This link joins a robotic finger's middle joint to its end joint. Points are (y, z) in mm from the middle joint: y toward the back, z along the link, x across.

- Middle joint (0, 0): turns on a 2 mm pin between walls at x = ±6.2.
- End joint (0, 32): turns on a 2 mm pin in a fork 3.2 wide. The fingertip swings 80° about it.
- Drive pin (−4.7, 4.5): 2 mm, fixed here, with a link 3 mm wide at its middle that pulls up to 405 N.
- Side links run beyond x = ±3.5. Their two 2 mm pins cross the full width. One is fixed in the walls, at (3.8, 3.5) with the finger straight. The other swings with the fingertip, 5.7 mm from the end joint, and comes to (−2.4, 26.9) at full curl.
- A back cover takes M1.6 screws at z = 8.5 and 12.5. A pad support takes one from the front at z = 17 and presses with 37.5 N.
- Curl of 90°, greased, unsealed.
- 160 a year.

The side links leave x = ±3.5, so the body is 6.6 mm wide. Only a round hub, 4.4 across, reaches out to ±6.1 and guides the link between the walls.

The drive pin sits in two cheeks either side of a 3.2 mm slot. Half of 405 N on the narrower cheek, with 1.4 mm of seat beside its lead-in, is 72 MPa. That suits 6061, so nothing stronger is needed.

Two hollows of 2.1 mm radius clear the side links' pins: one behind the middle joint, with 0.8 mm to spare when the finger is straight, and one in front near the end joint, with 0.6 mm at full curl.

Toward the end joint the body thins to a 3 mm tongue for the fork. From z = 10.5 its front is a flat at y = −2.4, which takes the pad support squarely. The three M1.6 threads run through from front to back.

It is milled and hard anodised. Both joint eyes are reamed to 2.07 and close to about 2.045, a hard face for the greased pins; the drive pin's seat is 1.99, for a press fit. This seat and the threads are plugged during anodising, since the coating would close the seat to about 1.965.

The part in CadQuery (millimetres):

```python
"""Middle phalanx."""

import math
import cadquery as cq

MIDDLE = 32
THUMB_MIDDLE = 44
LINK_PIN = {MIDDLE: (-4.7, 4.5), THUMB_MIDDLE: (-4.5, 5.1)}  # drive link on the middle phalanx; the longer thumb has the longer lever
COUPLER_ROOT = (3.8, 3.5)
PIN = 2
PRESS = 0.01
LEAD_IN = 0.3
PIN_SEAT = PIN - PRESS
COATED_EYE = 2.07  # reamed in aluminium; 25 um of hard anodising closes it to 2.045
EYE = 2.2
LINK_W = 3
SLOT_W = 3.2
BODY_HALF, BODY_FRONT, BODY_BACK, BODY_FLAT = 3.3, -2.4, 6.3, 10.5  # middle phalanx, and where its flat front begins
MIDDLE_SCREWS = {MIDDLE: (8.5, 12.5), THUMB_MIDDLE: (12.5, 16.5)}
PLATE_SCREW = {MIDDLE: 17, THUMB_MIDDLE: 24}
MINI = 1.6
YOKE_OUT = 6.1


def belt(circles):
    """The side view (y, z) that runs anticlockwise round circles (x, y, r); a negative r is a hollow."""
    normals = [math.atan2(b[1] - a[1], b[0] - a[0]) - math.acos((a[2] - b[2]) / math.dist(a[:2], b[:2])) for a, b in zip(circles, circles[1:] + circles[:1])]
    outline = cq.Workplane("YZ")
    for k, ((x, y, r), a, b) in enumerate(zip(circles, normals[-1:] + normals[:-1], normals)):
        sweep = (b - a) % math.tau if r >= 0 else -((a - b) % math.tau)
        start, middle, end = ((x + r * math.cos(a + sweep * t), y + r * math.sin(a + sweep * t)) for t in (0, 0.5, 1))
        outline = outline.lineTo(*start) if k else outline.moveTo(*start)
        outline = outline.threePointArc(middle, end)
    return outline.close()


def pin_hole(body, spot, d, face):
    """A hole across a link, with a lead-in on the face, at that x, where the pin goes in."""
    return (
        body.copyWorkplane(cq.Workplane("YZ", origin=(face, 0, 0)))
        .pushPoints([spot])
        .cskHole(d, d + 2 * LEAD_IN, 90)
    )


ORIGIN, FAR = (0, 0), 200


def middle_back(length):
    """The two circles between which the middle phalanx's back runs down to the end joint."""
    return [(BODY_BACK - 2, MIDDLE_SCREWS[length][1] + 2, 2), (0, length, 2.3)]


length = MIDDLE

screws = MIDDLE_SCREWS[length]
phalanx = belt([
    (0, 0, 2.3),
    (COUPLER_ROOT[0] + 0.2, COUPLER_ROOT[1] - 0.2, -2.1),
    (BODY_BACK - 0.5, 6, 0.5),
    *middle_back(length),
    (-2.8, length - 4.9, -2.1),
    (BODY_FRONT + 1, length - 9, 1),
    (BODY_FRONT - 3, BODY_FLAT, -3),
    (*LINK_PIN[length], EYE),
]).extrude(BODY_HALF, both=True)
phalanx = phalanx.union(cq.Workplane("YZ").circle(EYE).extrude(YOKE_OUT, both=True))

for x0 in (LINK_W / 2, -LINK_W / 2 - FAR):
    phalanx = phalanx.cut(
        cq.Workplane("XY").box(FAR, 2 * FAR, FAR, centered=(False, True, False)).translate((x0, 0, length - 8))
    )
phalanx = phalanx.cut(
    cq.Workplane("XY").box(SLOT_W, FAR, 2 * FAR, centered=(True, False, True)).translate((0, BODY_FRONT - FAR, 0))
)

phalanx = pin_hole(phalanx, ORIGIN, COATED_EYE, YOKE_OUT)
phalanx = pin_hole(phalanx, (0, length), COATED_EYE, LINK_W / 2)
phalanx = pin_hole(phalanx, LINK_PIN[length], PIN_SEAT, BODY_HALF)
phalanx = phalanx.cut(
    cq.Workplane("XZ")
    .pushPoints([(0, z) for z in (*screws, PLATE_SCREW[length])])
    .circle(MINI / 2)
    .extrude(FAR, both=True)
)

result = phalanx
```
